Four end switches on a small gantry need holders, and one design should serve all four places.

- Switch: inductive, M8 x 1, lying level, held by two nuts 13 across flats.
- Height of its axis above the seat: 30 mm at three places, 45 mm at the fourth. The fourth also needs 1.5 mm of sideways adjustment either way.
- Seats are flat: a wooden deck (4.8 mm screws) or metal (M5). The fixing points lie 15 and 27 mm from the upright face that the switch passes through. Some places have only one of the two.
- The gap to the target is 0.7 to 1 mm, and the switch sees steel reliably to 1.6 mm. A 5 N tug on the lead must not upset that.
- Nothing ever strikes the switch. Indoors.

A plain angle does all four jobs if its upright has both heights in it. Each copy then leaves one opening unused, which costs nothing on a laser.

The upright is 57 mm tall and 24 mm wide. It has a round 8.2 mm hole at 30 mm and a level slot, 12 x 8.2 mm, at 45 mm. The slot gives 1.9 mm of adjustment either way. The 24 mm width leaves 6 mm of steel beside the slot and backs the nuts fully.

The foot is 33 mm long, with 5.5 mm holes at 15 and 27 mm that take either kind of screw.

Stiffness sets the sheet. In 2 mm steel, 5 N at 45 mm bends the upright by 5 × 45³ / (3 × 210,000 × 16) = 0.05 mm, a little more with the holes. Where only the screw at 27 mm holds the bracket, the foot bends as well, over the 26 mm from the upright to the screw, and tips the switch by another 5 × 45² × 26 / (210,000 × 16) = 0.08 mm. That makes about 0.13 mm in all. The spare gap is 0.6 mm. S355 is cut, bent once with the foot staying flat, and zinc plated.

CAD program (CadQuery, mm):

```python
"""Switch bracket."""

import cadquery as cq

CLEARANCE = {2: 2.4, 3: 3.4, 4: 4.5, 5: 5.5}
SHEET_T = 2  # the bent steel brackets
SWITCH_HOLE = 8.2
BRACKET_W, BRACKET_H, BRACKET_FOOT, BRACKET_CORNER = 24, 57, 33, 1.5
BRACKET_HOLES, BRACKET_LOW, BRACKET_HIGH, BRACKET_OVAL = (15, 27), 30, 45, 12


def bent(foot, height, t):
    """The section of an L of sheet, bent at an inside radius of one thickness."""
    return (
        cq.Workplane("XZ")
        .moveTo(foot, 0)
        .lineTo(2 * t, 0)
        .tangentArcPoint((0, 2 * t), relative=False)
        .lineTo(0, height)
        .lineTo(t, height)
        .lineTo(t, 2 * t)
        .tangentArcPoint((2 * t, t), relative=False)
        .lineTo(foot, t)
        .close()
    )


bracket = (
    bent(BRACKET_FOOT, BRACKET_H, SHEET_T)
    .extrude(BRACKET_W / 2, both=True)
    .edges("(|Z and >X) or (|X and >Z)")
    .fillet(BRACKET_CORNER)
)

foot_holes = (
    cq.Workplane("XY")
    .pushPoints([(x, 0) for x in BRACKET_HOLES])
    .circle(CLEARANCE[5] / 2)
    .extrude(SHEET_T)
)
switch_holes = (
    cq.Workplane("YZ")
    .moveTo(0, BRACKET_LOW)
    .circle(SWITCH_HOLE / 2)
    .moveTo(0, BRACKET_HIGH)
    .slot2D(BRACKET_OVAL, SWITCH_HOLE)
    .extrude(SHEET_T)
)

result = bracket.cut(foot_holes).cut(switch_holes)
```
